This piece links a placement head's holder to the component it lifts by vacuum. Heights run from the holder's nose, positive toward the component.

- Socket: 4.3 F7, 9.5 mm deep, airway in its floor. Two opposed 2 mm balls at −6.5, 2 N each, stand 0.3 mm in.
- Fitting, removal: 20 N maximum, dry; stays seated at 0.5 N.
- Suction end: at +10.2 ±0.05, within 0.05 mm of the axis, for tops 3 mm wide. Suction 0.17 N at 85 kPa; a 1.5 mm wire passes through.
- Changer: 12 mm rim, up to 1.4 mm thick; 1.4 mm pin centred 6.1 mm out, 120° anticlockwise from a ball, seen from the component.
- Centre a flat black ring (5.0 bore, 10.2 outside, 0.2 thick) on the rim's component side, within 0.1 mm.
- Tip loads: 30 N axial, 100 N sideways without bending.
- Dark, conductive, resists flux and isopropanol.
- 5,000 a year.

The sideways load settles the material. A 2.5 mm tube with a 1.7 mm bore sees about 650 MPa above its collar (100 N × 7.8 mm / 1.21 mm³), so I use stainless 420, hardened and blackened. It is turned from bar in one piece, then ground so that shank, seat and tip share one axis.

The bore gives 2.27 mm² × 85 kPa = 0.19 N. A 2.0 mm rear bore halves the length of narrow drilling.

The shank is 4.3 h6 and 8.5 mm long. Its two dishes, 0.4 mm deep from an 8 mm ball cutter, sit 1 mm nearer the nose than the balls, which therefore pull the flange onto its seat when oiled. At an assumed dry friction of 0.45, their 26° exit lets the balls out at about 10 N and the 30° lead-in takes about 15 N; both need testing.

The flange is 1.2 mm thick, with a 1.6 mm half-round notch for the pin. A 4.8 mm hub, 0.1 mm high, centres the ring and stays below its face. The relief behind the flange lets the grinding wheel run out.

The part in build123d (millimetres):

```python
"""Body."""

from math import radians, tan
from build123d import *

FLANGE_D, FLANGE_T = 12.0, 1.2
RIM_ROUND, RIM_CHAMFER = 0.3, 0.2
NOTCH_D, NOTCH_DEPTH, NOTCH_ANGLE = 1.6, 0.7, 120  # taken to set the nozzle's angle in the changer pocket
HUB_D, HUB_H = 4.8, 0.1  # centres the background ring, its height
COLLAR_D, COLLAR_L, COLLAR_TAPER, COLLAR_BLEND = 2.7, 1.1, 0.1, 0.5
TIP_D, TIP_L, TIP_BORE, TIP_CHAMFER = 2.5, 9.0, 1.7, 0.1
REAR_BORE, REAR_DEPTH, DRILL_POINT = 2.0, 9.3, 140
MOUTH_D, CENTRE_ANGLE = 2.6, 60  # the rear mouth is the seat of a grinding centre
SHANK_D = 4.3
SHANK_L = 8.5
DETENT_Z = -6.5  # height of the holder's two detents, taken as 2 mm balls sprung with 2 N
DETENT_DRAW = 1.0  # they bear so far behind the recess's middle, on its rear flank, and keep the flange seated
RECESS_BALL, RECESS_DEPTH = 8.0, 0.4  # oval dish, too shallow to wedge a dry detent, its depth
RECESSES = 2  # the second lies opposite the first
LEAD_L, LEAD_ANGLE = 0.7, 30  # lead-in that spreads the detents by the recess's whole depth
RELIEF_D, RELIEF_L, RELIEF_RAMP, RELIEF_R = 3.7, 0.6, 0.7, 0.3  # run-out for the grinding wheel
TIP_Z = FLANGE_T + TIP_L
HUB_Z = FLANGE_T + HUB_H
COLLAR_Z = FLANGE_T + COLLAR_L
LEAD_D = SHANK_D - 2 * LEAD_L * tan(radians(LEAD_ANGLE))
RECESS_Z = DETENT_Z + DETENT_DRAW
RECESS_FLOOR = SHANK_D / 2 - RECESS_DEPTH
NOTCH_CENTRE = (FLANGE_D + NOTCH_D) / 2 - NOTCH_DEPTH
MOUTH_L = (MOUTH_D - REAR_BORE) / 2 / tan(radians(CENTRE_ANGLE / 2))
CONE_Z = REAR_DEPTH - SHANK_L
CONE_L = (REAR_BORE - TIP_BORE) / 2 / tan(radians(DRILL_POINT / 2))


def corner(section, d, z):
    """The corner of a half section at diameter d and height z."""
    return section.vertices().sort_by_distance((d / 2, z, 0))[0]


with BuildPart() as body:
    # Shank, flange, hub, collar and tip
    with BuildSketch(Plane.XZ) as section:
        Polygon(
            (0, -SHANK_L), (LEAD_D / 2, -SHANK_L), (SHANK_D / 2, LEAD_L - SHANK_L),
            (SHANK_D / 2, -RELIEF_L - RELIEF_RAMP), (RELIEF_D / 2, -RELIEF_L), (RELIEF_D / 2, 0),
            (FLANGE_D / 2, 0), (FLANGE_D / 2, FLANGE_T), (HUB_D / 2, FLANGE_T), (HUB_D / 2, HUB_Z),
            (COLLAR_D / 2, HUB_Z), (COLLAR_D / 2, COLLAR_Z),
            (TIP_D / 2, COLLAR_Z + COLLAR_TAPER), (TIP_D / 2, TIP_Z), (0, TIP_Z),
            align=None,
        )
        fillet(corner(section, RELIEF_D, 0), RELIEF_R)
        chamfer(corner(section, FLANGE_D, 0), RIM_CHAMFER)
        fillet(corner(section, FLANGE_D, FLANGE_T), RIM_ROUND)
        fillet(corner(section, COLLAR_D, HUB_Z), COLLAR_BLEND)
        chamfer(corner(section, TIP_D, TIP_Z), TIP_CHAMFER)
    revolve(axis=Axis.Z)

    # Air passage: the rear bore narrows through the drill's cone into the tip bore
    with BuildSketch(Plane.XZ):
        Polygon(
            (0, -SHANK_L), (MOUTH_D / 2, -SHANK_L), (REAR_BORE / 2, MOUTH_L - SHANK_L),
            (REAR_BORE / 2, CONE_Z), (TIP_BORE / 2, CONE_Z + CONE_L), (TIP_BORE / 2, TIP_Z), (0, TIP_Z),
            align=None,
        )
    revolve(axis=Axis.Z, mode=Mode.SUBTRACT)

    # Recesses for the mounter's detents, which hold the nozzle against pulling out and turning
    with Locations((0, 0, RECESS_Z)), PolarLocations(RECESS_FLOOR + RECESS_BALL / 2, RECESSES):
        Sphere(RECESS_BALL / 2, mode=Mode.SUBTRACT)

    # Index notch in the rim
    with BuildSketch(), PolarLocations(NOTCH_CENTRE, 1, NOTCH_ANGLE):
        Circle(NOTCH_D / 2)
    extrude(amount=FLANGE_T, mode=Mode.SUBTRACT)

result = body.part
```
